This plate carries the drives, caster and battery of an indoor two-wheel robot, up to 200 mm long and 145 mm wide; 10,000 are needed a year. With x rearward and y from the centre line in mm, M3 screws come at (103, ±34), (20.5, 0) and (-46, ±39.5) for pillars, (90, ±20) for the caster and (72.5, ±12.5) for the battery, and a hand presses 100 N down the pillar at (20.5, 0). The axle is at x = 1.5, 11.6 below the plate, with 65 mm wheels outside y = ±38.5, motor leads rising behind them, and 25 mm discs at y = ±6 read from above by light barriers 5.5 wide; the drives hang from upright brackets, 10 wide and 3 thick with wider heads, that pass the plate at x = 22.1, between 10.3 and 13.3 and between 32.1 and 35.1 either side of the centre line.

The plate is flat and full of openings, so it is laser-cut from 3 mm acrylic without a mould. It is 174 x 110 mm.

Beside the wheels it narrows to 71 mm, which leaves 3 mm to each tyre. The recess runs back to x = 43, so the motor leads can come up behind the wheel.

The inner brackets drop through slots of 12.4 x 3.4 mm, and the outer ones stand in notches open to the edge. The brackets' heads rest on the plate. Each disc has a window of 18 x 6 mm, which a 5.5 mm barrier enters with 0.25 mm on each side.

The hand's load bends the plate round the middle pillar. Acrylic cracks from sharp corners, so the bracket slots and disc windows have round ends, with 7 mm of plate between them, and the small window behind the pillar has 2.5 mm corners. This area needs a load test.

Pillar and caster holes are 3.4 mm, except at the nose, where the pillars' screws use the ends of 3.2 mm slots.

CAD program (build123d, mm):

```python
"""Lower deck."""

import math
from build123d import *

SHEET = 3
NOSE_X, NOSE_CORNER_X, CHAMFER_X, TAIL_X = -66, -42, 78, 108
DECK_HALF, TAIL_HALF, CORNER_R = 55, 40, 1
SLOT_W, M3_HOLE = 3.2, 3.4  # slots and holes for M3 screws
TAIL_POST = (103, 34)
MID_POST = (20.5, 0)
CASTER_X, CASTER_EAR = 90, 20
WAIST_HALF = 35.5
RECESS = ((-36, DECK_HALF), (-33, 39), (-29.5, WAIST_HALF), (38, WAIST_HALF), (43, 40), (43, DECK_HALF))
TAIL_NOTCH = (2, 10)
TEES, TEE_HEAD, TEE_STEM = (((-59, 0), 0), ((-55, 21), 15), ((-43.2, 44), 32)), 10.6, 7  # middle of the head, its slant
LOWER_SLOTS = (((-45, 10.5), (-38, 17.5)), ((-22, 26.5), (-8.5, 13)), ((-29, 0), (-11, 0)))
BATTERY_SLOT = ((66.5, 18.5), (73.5, 11.5))
LOWER_HOLES = ((43, 0), (100.5, 0), (CASTER_X, 8), (103, 12))
LOWER_WIRE_HOLES = (((-41, 0), 7), ((78, 30), 4))
LOWER_WINDOWS = (((36.5, 0), 6, 8, 2.5), ((50.5, 11.5), 12, 3.3, 1.6), ((50.5, 34), 12, 3.3, 0.5))  # corners are rounded where the deck bends most
DISC_Y, DISC_WINDOW = 6, (18, 6)  # takes a miniature light barrier, 5.5 wide with a gap of 3 (GP1S094), astride the disc
HOLDER_SLOT = (12.4, 3.4)
AXLE_X = 1.5
MOTOR_Y = 22.2
BASE_DEEP, COVER_DEEP = 8.9, 9.9
MOUNT_X = 20.6
HOLDER_X = AXLE_X + MOUNT_X
INNER_FACE, OUTER_FACE = MOTOR_Y - BASE_DEEP, MOTOR_Y + COVER_DEEP


def both(*points):
    """The points and their twins across the centre line."""
    return [(x, side * y) for x, y in points for side in ((1, -1) if y else (1,))]


def polar(radius, degrees):
    return radius * math.cos(math.radians(degrees)), radius * math.sin(math.radians(degrees))


def slots(runs):
    """Round-ended slots from centre to centre, on both sides of the centre line."""
    with BuildSketch() as sketch:
        for a, b in runs:
            SlotCenterPoint((Vector(a) + Vector(b)) / 2, b, SLOT_W)
        mirror(about=Plane.XZ)
    return sketch.sketch


def deck_outline(side):
    """A round nose, the given points along each side, and a chamfered tail."""
    edge = [(NOSE_CORNER_X, DECK_HALF), *side, (CHAMFER_X, DECK_HALF), (TAIL_X, TAIL_HALF)]
    with BuildSketch() as sketch:
        with BuildLine():
            Polyline(*edge, *[(x, -y) for x, y in reversed(edge)])
            ThreePointArc((NOSE_CORNER_X, -DECK_HALF), (NOSE_X, 0), edge[0])
        make_face()
        fillet(sketch.vertices(), CORNER_R)
    return sketch.sketch


runs = [*LOWER_SLOTS, BATTERY_SLOT]
for middle, slant in TEES:
    middle, head = Vector(middle), Vector(polar(TEE_HEAD / 2, 90 - slant))
    runs += [(middle - head, middle + head), (middle, middle + Vector(polar(TEE_STEM, -slant)))]
with BuildPart() as deck:
    extrude(deck_outline(RECESS), SHEET, dir=(0, 0, 1))
    with BuildSketch():
        add(slots(runs))
        with Locations(both(TAIL_POST, MID_POST, (CASTER_X, CASTER_EAR), *LOWER_HOLES)):
            Circle(M3_HOLE / 2)
        for place, d in LOWER_WIRE_HOLES:
            with Locations(both(place)):
                Circle(d / 2)
        for place, length, width, corner in LOWER_WINDOWS:
            with Locations(both(place)):
                RectangleRounded(length, width, corner)
        with Locations(both((AXLE_X, DISC_Y))):
            SlotOverall(*DISC_WINDOW)
        with Locations((TAIL_X, 0)):
            RectangleRounded(2 * TAIL_NOTCH[0], TAIL_NOTCH[1], 0.5)
        with Locations(both((HOLDER_X, INNER_FACE - SHEET / 2))):  # slots for the inner motor holders
            SlotOverall(*HOLDER_SLOT)
        with Locations(both((HOLDER_X, OUTER_FACE + SHEET))):  # notches for the outer ones
            RectangleRounded(HOLDER_SLOT[0], HOLDER_SLOT[1] + SHEET, HOLDER_SLOT[1] / 2)
    extrude(amount=SHEET, dir=(0, 0, 1), mode=Mode.SUBTRACT)

result = deck.part
```
